In a prosthetic leg's turntable, this ring holds a flanged head down in a steel body. Datum is the top of the upper thrust washer, which has a 33.5 mm bore and a 39.7 mm outside diameter. The head's neck, 33 mm across, turns through the ring and must never touch it. The body has an M43 x 1 internal thread from 1.6 to 5.5 mm above the datum, where its rim ends. A coupling above can tilt to within 0.1 mm of that rim, so nothing may stand over it. Two brass-tipped screws press in from the side 2.9 mm above the datum. The ring sets 1 kN of preload, is run down again at a service, and resists 120 N m of tilt together with 1000 N. Yearly need: 3,000.

Tilt is what loads the ring. 120 N m round a 21.5 mm radius peaks at 83 N per mm of thread, and 1000 N adds 7. The ring's thread would strip at the body's crests, where it fills three quarters of its pitch. Over 3.9 mm of engaged thread that is 31 MPa of shear, so 7075 is ample and weighs a third of steel. The ring is turned and threaded from bar, then anodised. It is 5.5 mm high, flush with the body's rim, which uses all the thread there is. The 33.5 mm bore matches the washer's, so the washer is backed right to its inner edge, and the neck keeps 0.25 mm of gap all round. A 0.6 mm chamfer leads the thread in. Two holes, 2 mm in diameter and 2.5 mm deep, take a pin spanner from above, since no hexagon could stand over the rim. The side screws bear on the thread with soft brass and leave it fit for later adjustment.

The model, in FreeCAD:

```python
"""Rotator ring."""

import FreeCAD as App
import Part
from FreeCAD import Vector

ROTATOR_TOP = 49.5
CHAMBER_Z = 35.5
FLANGE_T = 7.5
HEAD_NECK_D = 33
THRUST_T = 0.5
RING_D = 43
RING_Z = CHAMBER_Z + FLANGE_T + 2 * THRUST_T
THRUST_BORE = HEAD_NECK_D + 0.5
SPANNER_R, SPANNER_D, SPANNER_DEPTH = 18.7, 2, 2.5


def drilled(at, way, d, depth, tip=None):
    """A hole from at along way; tip is the size of the drill whose point ends it."""
    hole = Part.makeCylinder(d / 2, depth, at, way)
    if tip:
        hole = hole.fuse(Part.makeCone(tip / 2, 0, 0.3 * tip, at + way * depth, way))
    return hole


r, bore, high = RING_D / 2, THRUST_BORE / 2, ROTATOR_TOP - RING_Z
part = Part.makeCone(r - 0.6, r, 0.6)
part = part.fuse(Part.makeCylinder(r, high - 0.6, Vector(0, 0, 0.6)))
part = part.cut(Part.makeCylinder(bore, high)).removeSplitter()
for s in (-1, 1):
    part = part.cut(drilled(Vector(s * SPANNER_R, 0, high), Vector(0, 0, -1), SPANNER_D, SPANNER_DEPTH, SPANNER_D))

result = part
Part.show(result)
```
